The steel hinge of a kitchen press needs a cover, so that hands and food meet no bracket edges or welds. Datum: the cup's axis and base; the hinge is at -x.

- Be held by the 5 mm hinge pin at x = -80, z = 85.5, with 26.4 mm between its head and its washer.
- Leave room for the steel bracket, 14.8 mm wide and 5.3 mm in radius about the pin, and for the lever's eyes beside it, which reach 10.9 mm from the middle plane.
- Leave the bracket's lower face bare between x = -81 and -72. It slopes at 42°, 7.8 mm from the pin's axis, and the open lever lies on it.
- Keep within 8 mm of the pin's axis at the nose, where the lever sweeps past.
- Meet the cup, 47.5 mm radius, over a plate 2.5 mm thick, 26 mm wide, z 65.5 to 94.5, with a 1 mm weld bead.
- Carry no pressing load. Drain after washing.
- 100,000 a year.

With no pressing load to carry, this can be a thin shell: glass-filled nylon with walls of about 2 mm, moulded and cored from its root, with a side pin for each hole.

It slides over the bracket toward the cup, and the hinge pin then traps it. At the pin it is 26 mm wide, so 0.4 mm of the pin's length is left as play. From x = -68 outward a 22 mm slot cuts it into two cheeks. The lever's eyes turn between them, and the bracket's sloping face stays bare for the lever.

The nose has a 7.5 mm radius, 0.5 mm inside the lever's sweep. The sides flare 10° toward the cup to take in the plate and its bead, and the root is cut to the cup's curve. The underside is left open, so that water runs out.

The model, in CadQuery:

```python
"""Hinge lug."""

from math import cos, radians, sin, tan
import cadquery as cq

CUP_R = 47.5
HINGE = (-80, 85.5)
MOULDED_HOLE, SIDE_PLAY = 5.2, 0.2
DRAFT = 0.7
EYE_Y = (7.6, 10.9)
LUG_W, LUG_R, LUG_WALL, LUG_EDGE = 26, 7.5, 2, 1.3
LUG_RISE, LUG_FALL = 1.5, 42
LUG_SLOT_X, LUG_ROOT_X, LUG_ROOT_Z = -68, -30, (64.5, 104.5)
LUG_FLARE_X, LUG_FLARE = -66, 10  # it widens over the plate on the cup


def polar(centre, r, angle):
    return centre[0] + r * cos(radians(angle)), centre[1] + r * sin(radians(angle))


def rounded(plane, corners):
    """A closed outline through corners (x, y, radius)."""
    points = [cq.Vector(x, y) for x, y, _ in corners]
    outline = cq.Workplane(plane)
    for i, (p, (_, _, r)) in enumerate(zip(points, corners)):
        back = (points[i - 1] - p).normalized()
        ahead = (points[(i + 1) % len(points)] - p).normalized()
        half_angle = back.getAngle(ahead) / 2
        reach = r / tan(half_angle)
        start, end = p + back * reach, p + ahead * reach
        outline = outline.lineTo(start.x, start.y) if i else outline.moveTo(start.x, start.y)
        if r:
            mid = p + (back + ahead).normalized() * (r / sin(half_angle) - r)
            outline = outline.threePointArc((mid.x, mid.y), (end.x, end.y))
    return outline.close()


def lug_nose(r):
    """Where the lug's top and underside would meet, round a nose of radius r."""
    return polar(HINGE, r / sin(radians(LUG_RISE + LUG_FALL) / 2), 180 + (LUG_RISE - LUG_FALL) / 2)


def lug_outline(inset=0):
    nose = lug_nose(LUG_R)
    corners = [(*nose, LUG_R), (*polar(nose, 39, -LUG_FALL), 25), *[(LUG_ROOT_X, z, 0) for z in LUG_ROOT_Z], (*polar(nose, 38, LUG_RISE), 40)]
    side = rounded("XZ", corners)
    return side.offset2D(-inset) if inset else side


def lug_plan(half):
    """A wedge, half to either side at the hinge pin, that flares toward the cup."""
    knee = polar((HINGE[0], half), LUG_FLARE_X - HINGE[0], DRAFT)
    side = [(*polar(knee, -35, DRAFT), 0), (*knee, 40), (*polar(knee, 45, LUG_FLARE), 0)]
    return rounded("XY", [*side, *[(x, -y, r) for x, y, r in reversed(side)]]).extrude(120)


def lug_outside():
    outside = lug_outline().extrude(LUG_W, both=True).intersect(lug_plan(LUG_W / 2))
    return (
        outside.edges()
        .filter(lambda e: abs(e.Center().y) > 1 and e.Center().x < LUG_ROOT_X - 1 and e.BoundingBox().xlen > 0.1)
        .fillet(LUG_EDGE)
    )


def lug_room():
    below = (
        cq.Workplane("XZ")
        .polyline([HINGE, (HINGE[0], 62), (LUG_ROOT_X - LUG_WALL, 58), (LUG_ROOT_X - LUG_WALL, HINGE[1])])
        .close()
        .extrude(LUG_W, both=True)
    )
    behind_slot = cq.Workplane("YZ", origin=(LUG_SLOT_X, 0, 0)).rect(100, 300).extrude(60)
    return (
        lug_outline(LUG_WALL)
        .extrude(LUG_W, both=True)
        .union(below)
        .intersect(behind_slot)
        .intersect(lug_plan(LUG_W / 2 - LUG_WALL))
    )


slot_half = EYE_Y[1] + SIDE_PLAY / 2
slot_mouth = slot_half + 25 * tan(radians(DRAFT))
slot = (
    cq.Workplane("XY", origin=(LUG_SLOT_X, 0, HINGE[1] - 25))
    .polyline([(0, -slot_half), (0, slot_half), (-25, slot_mouth), (-25, -slot_mouth)])
    .close()
    .extrude(50)
)
cup_body = cq.Workplane("XY").circle(CUP_R).extrude(130)
pin_hole = cq.Workplane("XZ", origin=(HINGE[0], 0, HINGE[1])).circle(MOULDED_HOLE / 2).extrude(20, both=True)

result = lug_outside().cut(slot).cut(lug_room()).cut(cup_body).cut(pin_hole)
```
